The transmitter of a 27 MHz toy needs a whip antenna, 200,000 a year. It will be bent aside in play and must spring straight again. Someone may also pull its end with 70 N, and it must hold.

Measure along the whip from the mouth of the housing's boss, up positive. The boss has a straight 1.75 mm bore, 1.5 mm long, made by two housing halves that close on the whip. Inside, a 2.2 mm screw with a 6 mm washer head stands 13.8 mm below the mouth, 2 mm to the right of the bore's axis and square to it. It clamps against a circuit board, where the antenna must make electrical contact with a bare pad.

A plastic tip will be moulded round the last 7 mm, rising 2.7 mm beyond the metal, and must resist the same pull. Tip included, there is room for 190 mm above the mouth. The exposed length should be black.

One wire can be radiator, spring and terminal together. I use 1.6 mm C45, which passes the 1.75 mm bore and can be hardened and tempered to a spring after forming.

The lower end bends in a half circle of 2 mm radius round the screw, with a 3 mm return leg. The washer head clamps this hook to the pad, so one screw holds and connects it. At 70 N the hook's bend sees about 70 x 2 = 140 N mm. On a section modulus of 0.40 mm³ that is 350 MPa. This is about the yield of soft C45, so the hardening matters for the pull as well as for the spring.

The top is upset to a head 2.6 mm across and 1 mm long, which gives the moulded tip a shoulder to hold. The metal ends 162 mm above the boss. The wire is headed and bent while soft, then hardened and tempered, then lacquered black with the hook masked to stay bare.

The part in CadQuery (millimetres):

```python
"""Antenna. The whip runs up along y, and the mouth of the housing's boss is at y = 67."""

import cadquery as cq

ANTENNA_D = 1.6
ANTENNA_TOP = 232
ANTENNA_EYE_R = 2
ANTENNA_HOOK = 3
TIP_L = 9.7
TIP_GRIP = 7
ANTENNA_HEAD_D, ANTENNA_HEAD_H = 2.6, 1  # the rigid tip is moulded round it: 21 MPa at a pull of 70 N
TX_BOARD_SCREWS = [(ANTENNA_EYE_R, 53.2), (0, 27.6)]


def rod(x, z, y, d):
    """A round bar or bore along y."""
    return cq.Workplane("XZ", origin=(x, y[0], z)).circle(d / 2).extrude(y[0] - y[1])


x, y = TX_BOARD_SCREWS[0]
top = ANTENNA_TOP - TIP_L + TIP_GRIP
path = (
    cq.Workplane("XY")
    .moveTo(0, top)
    .lineTo(0, y)
    .threePointArc((x, y - ANTENNA_EYE_R), (x + ANTENNA_EYE_R, y))  # the hook round its screw
    .lineTo(x + ANTENNA_EYE_R, y + ANTENNA_HOOK)
)
antenna = (
    cq.Workplane("XZ", origin=(0, top, 0))
    .circle(ANTENNA_D / 2)
    .sweep(path)
    .union(rod(0, 0, (top - ANTENNA_HEAD_H, top), ANTENNA_HEAD_D))
)

result = antenna
```
